The base of a manipulator arm is a welded box, open at the front: a top and a bottom plate, joined by a back plate. Upright stiffeners are needed between them, on both sides of the bracket that holds the base. A hydraulic cylinder passes straight through their plane.

Datum: the arm's slew axis, at mid-height between the plates.
- Plates: inner faces 67.5 mm up and down, front edges 35 mm forward.
- Back plate: front face 55 mm aft.
- The cylinder's 34 mm barrel runs across, 2.5 mm below mid-height. It swings forward from a rearmost place where its back touches the datum line. Leave at least 20 mm round it for hoses.
- The arm pushes the top plate fore and aft against the bottom one, with 1.5 kN on each stiffener.
- Sea water.
- 8 a year.

A full plate would be stiffest, but the cylinder needs the middle. So the web is a C, open at the front: a spine against the back plate and an arm along each shelf.

The spine is 25 mm wide and the throat 60 mm high at its root, so the metal stays 30 mm behind the barrel. The opening widens toward the front, and the arms taper to 15 mm at their toes, where they carry least. They stop 5 mm short of the shelves' front edges, which leaves room for the weld to run round.

Held by both plates, the spine bends with 1.5 kN × 30 mm = 45 N m. At 10 mm thick it sees about 43 MPa, before any help from the back plate. Radii of 20 mm ease the corners of the throat.

The two rear corners are cut off by 4 mm to clear the weld between shelf and back. The piece is laser-cut from 316 plate, flat, and the same either way up.

The model, in CadQuery:

```python
"""Base web."""

import cadquery as cq

PLATE_T = 10
BASE_Z = (510, 665)
BASE_PLATE = [(-388, 55), (-388, -35, 15), (35, -35, 34), (35, 35, 34), (-20, 35, 20), (-60, 55)]
BASE_WEB_THROAT = (25, 60)

half, back, toe = (BASE_Z[1] - BASE_Z[0]) / 2 - PLATE_T, BASE_PLATE[0][1], BASE_PLATE[1][1] + 5
throat = back - BASE_WEB_THROAT[0]
upper = [(back, half), (toe, half), (toe, half - 15), (throat, BASE_WEB_THROAT[1] / 2)]

web = (
    cq.Workplane("YZ")
    .polyline(upper + [(y, -z) for y, z in upper[::-1]])
    .close()
    .extrude(PLATE_T / 2, both=True)
)
web = web.edges("|X").filter(lambda e: abs(e.Center().y - throat) < 0.1).fillet(20)
web = (
    web.edges("|X")
    .filter(lambda e: abs(e.Center().y - toe) < 0.1 and abs(e.Center().z) < half - 1)
    .fillet(3)
)
web = web.edges("|X").filter(lambda e: abs(e.Center().y - back) < 0.1).chamfer(4)

result = web
```
